- Joins a robot's upright waist motor to the cast deck above it and keeps the reducer's grease out of the motor. 1,500 a year.
- Datum: the motor's front face, heights upward.
- Motor: 60 mm frame with corners inside a 79 mm circle, 50 mm pilot 3 mm high, four M4 screws on a 70 mm circle, shaft up.
- Deck: underside at −3 mm, with a 90 mm bore. The reducer's spigot fills that bore down to +11 mm.
- On the underside, on a 125 mm circle: four M6 threads at 0°, 90°, 180° and 270°, and eight M6 screw heads, 10 mm wide and 6 mm high, every 45° from 22.5°.
- A 25 mm sleeve on the shaft turns at 3,500 rpm from +5 mm upward, with grease round it. A 25 × 35 × 5 lip seal is available.
- Motor, adapter and the 80 mm wave generator must leave together, downward, through a 158 mm opening.
- Motor torque peaks at 3.8 N m.

The whole drive end must drop out from below, so the part is a flanged plug, turned from C45 with every centring diameter on one axis.

- **Flange:** 140 × 6 mm, bearing on the deck's underside. Eight 11 mm holes let it pass over the reducer's screw heads, and four 6.6 mm holes take its own screws.
- **Spigot:** 89.96 mm in the 90 mm bore, which centres motor and reducer alike.
- **Motor side:** an 80 mm recess clears the frame's corners, and a 50 mm bore takes the pilot.
- **Shaft seal:** a 35 mm seat from 5.5 to 10.5 mm, on the turning sleeve.
- **Outer seal:** the spigot's top steps down to 87.6 mm. That leaves 1.2 mm radially for a 1.5 mm O-ring, squeezed by a fifth.

The M4 threads are blind. Their drill points end at 9.3 mm, below the 10.5 mm top, so no grease follows the screws.

CAD program (CadQuery, mm):

```python
"""Waist adapter."""

import cadquery as cq

PITCH = {4: 0.7}
CLEAR = {6: 6.6}
HEAD = {6: 10}  # ISO 4762
DRILL_TIP = 0.18  # height of a 140 degree point, in diameters
LEAD_IN = 0.5  # chamfer on bores, spigots and shaft ends
FIT = 0.04  # play of a pilot, taken off the spigot

MOTOR_PCD, MOTOR_PILOT, MOTOR_SCREW = 70, 50, 4
GEAR_SPIGOT, GEAR_PCD, GEAR_SCREW = 90, 125, 6

SPIGOT_H, ORING_CORD = 3, 1.5
SHAFT_SEAL = (25, 35, 5)  # lip seal between a main reducer's grease and its motor
ORING_ROOM = 0.8 * ORING_CORD
SEAL_Z = 5.5
UNDER_DECK, WAIST_FLANGE_D, WAIST_FLANGE_T, WAIST_ORING_Z = -3, 140, 6, 9

z0 = UNDER_DECK - WAIST_FLANGE_T
top = SEAL_Z + SHAFT_SEAL[2]
pilot_top = SPIGOT_H + 0.3
flange_r = WAIST_FLANGE_D / 2
spigot_r = (GEAR_SPIGOT - FIT) / 2
oring_r = GEAR_SPIGOT / 2 - ORING_ROOM
oring_chamfer = 0.3 * (top - WAIST_ORING_Z)
recess_r = 80 / 2
pilot_r = MOTOR_PILOT / 2
shaft_r = 30 / 2
seal_r = SHAFT_SEAL[1] / 2

outside = [
    (flange_r - LEAD_IN, z0),
    (flange_r, z0 + LEAD_IN),
    (flange_r, UNDER_DECK - LEAD_IN),
    (flange_r - LEAD_IN, UNDER_DECK),
    (spigot_r, UNDER_DECK),
    (spigot_r, WAIST_ORING_Z - LEAD_IN),
    (spigot_r - LEAD_IN, WAIST_ORING_Z),
    (oring_r, WAIST_ORING_Z),
    (oring_r, top - oring_chamfer),
    (oring_r - oring_chamfer, top),
]
inside = [
    (recess_r + LEAD_IN, z0),
    (recess_r, z0 + LEAD_IN),
    (recess_r, 0),
    (pilot_r + LEAD_IN, 0),
    (pilot_r, LEAD_IN),
    (pilot_r, pilot_top),
    (shaft_r + LEAD_IN, pilot_top),
    (shaft_r, pilot_top + LEAD_IN),
    (shaft_r, SEAL_Z - LEAD_IN),
    (shaft_r + LEAD_IN, SEAL_Z),
    (seal_r, SEAL_Z),
    (seal_r, top - LEAD_IN),
    (seal_r + LEAD_IN, top),
]
piece = (
    cq.Workplane("XZ")
    .polyline(outside + inside[::-1])
    .close()
    .revolve(360, (0, 0, 0), (0, 1, 0))
)

# Screw holes and room for the reducer's screw heads, through the flange
bolts = (
    cq.Workplane("XY", origin=(0, 0, z0))
    .polarArray(GEAR_PCD / 2, 0, 360, 4)
    .circle(CLEAR[GEAR_SCREW] / 2)
    .extrude(WAIST_FLANGE_T + 1)
)
heads = (
    cq.Workplane("XY", origin=(0, 0, z0))
    .polarArray(GEAR_PCD / 2, 22.5, 360, 8)
    .circle((HEAD[GEAR_SCREW] + 1) / 2)
    .extrude(WAIST_FLANGE_T + 1)
)

# Blind taps for the motor, from below
tap_depth = 6.6
core = MOTOR_SCREW - PITCH[MOTOR_SCREW]
core_depth = tap_depth + 3 * PITCH[MOTOR_SCREW]
tap = (
    cq.Workplane("XZ")
    .polyline([
        (0, 0),
        (MOTOR_SCREW / 2, 0),
        (MOTOR_SCREW / 2, tap_depth),
        (core / 2, tap_depth),
        (core / 2, core_depth),
        (0, core_depth + DRILL_TIP * core),
    ])
    .close()
    .revolve(360, (0, 0, 0), (0, 1, 0))
    .val()
)
motor = (
    cq.Workplane("XY")
    .polarArray(MOTOR_PCD / 2, 45, 360, 4)
    .eachpoint(lambda loc: tap.moved(loc))
)

result = piece.cut(bolts).cut(heads).cut(motor)
```
